- Seals a pushed-in plastic air tube, 3.9 to 4.1 mm outside, against the socket around it.
- Gland, measured from its inner shoulder: bore 7.4 mm, 2.3 mm long, with a 0.2 mm corner radius at the shoulder.
- At 2.3 mm a flat plastic ring with a 4.3 mm bore backs the seal.
- It is pushed in from the open end through a 20° funnel, 8.2 mm at its wide end.
- Pressure comes from the shoulder side: 750 mmHg of vacuum to 10 bar. Air only, 0 to 60 °C.
- The tube enters from the backing-ring side, by hand, and should slide through with little force.
- 1,000,000 a year.

The tube's size varies by 0.2 mm and the user has to push it through, so I want lips that bend, not a solid section that must be crushed. A U-packing in nitrile does this. It opens toward the pressure, which spreads both lips; for vacuum only their preload works.

Free, the lips measure 7.9 mm outside and 3.6 inside, 2.15 mm from lip to lip. The gland leaves 1.7 mm round a 4.0 mm tube, a squeeze of 21%.

The heel only has to carry load. At 7.35 mm outside and 4.2 inside it clears both bore and tube, and a chamfer at its bore leads the tube in. The seal is 2.0 mm long, leaving 0.3 mm of end play.

It is compression moulded, parted at the lips' end face. Flash then forms away from the edges that seal, and the lips end in a 0.55 mm flat, not a feather edge.

The model, in CadQuery:

```python
"""Seal. Lips at z = 0, heel on top."""

import cadquery as cq

TUBE_D = 4
LEAD_IN = 0.15
SEAL_BORE_D = 7.4
SEAL_H, U_FLOOR_W = 2, 0.3
HEEL_H, HEEL_D, HEEL_BORE_D = 1, SEAL_BORE_D - 0.05, TUBE_D + 0.2
LIP_OUT_D, LIP_IN_D, LIP_LAND, LIP_RISE, LIP_BAND = SEAL_BORE_D + 0.5, TUBE_D - 0.4, 0.55, 0.3, 0.25


def seal_groove():
    """The U between the lips as (radius, z); pressure enters it and spreads them."""
    middle = (HEEL_D + HEEL_BORE_D) / 4
    return [(LIP_IN_D / 2 + LEAD_IN + LIP_LAND, 0), (LIP_OUT_D / 2 - LEAD_IN - LIP_LAND, 0),
            (middle + U_FLOOR_W / 2, SEAL_H - HEEL_H), (middle - U_FLOOR_W / 2, SEAL_H - HEEL_H)]


groove = cq.Workplane("XZ").polyline(seal_groove()).close().revolve(360, (0, 0, 0), (0, 1, 0))

seal = (
    cq.Workplane("XZ")
    .polyline([
        (LIP_IN_D / 2 + LEAD_IN, 0), (LIP_OUT_D / 2 - LEAD_IN, 0), (LIP_OUT_D / 2, LIP_RISE),
        (LIP_OUT_D / 2, LIP_RISE + LIP_BAND), (HEEL_D / 2, SEAL_H - HEEL_H), (HEEL_D / 2, SEAL_H),
        (HEEL_BORE_D / 2 + 2 * LEAD_IN, SEAL_H), (HEEL_BORE_D / 2, SEAL_H - HEEL_H), (LIP_IN_D / 2, LIP_RISE),
    ])
    .close()
    .revolve(360, (0, 0, 0), (0, 1, 0))
    .cut(groove)
)

result = seal
```
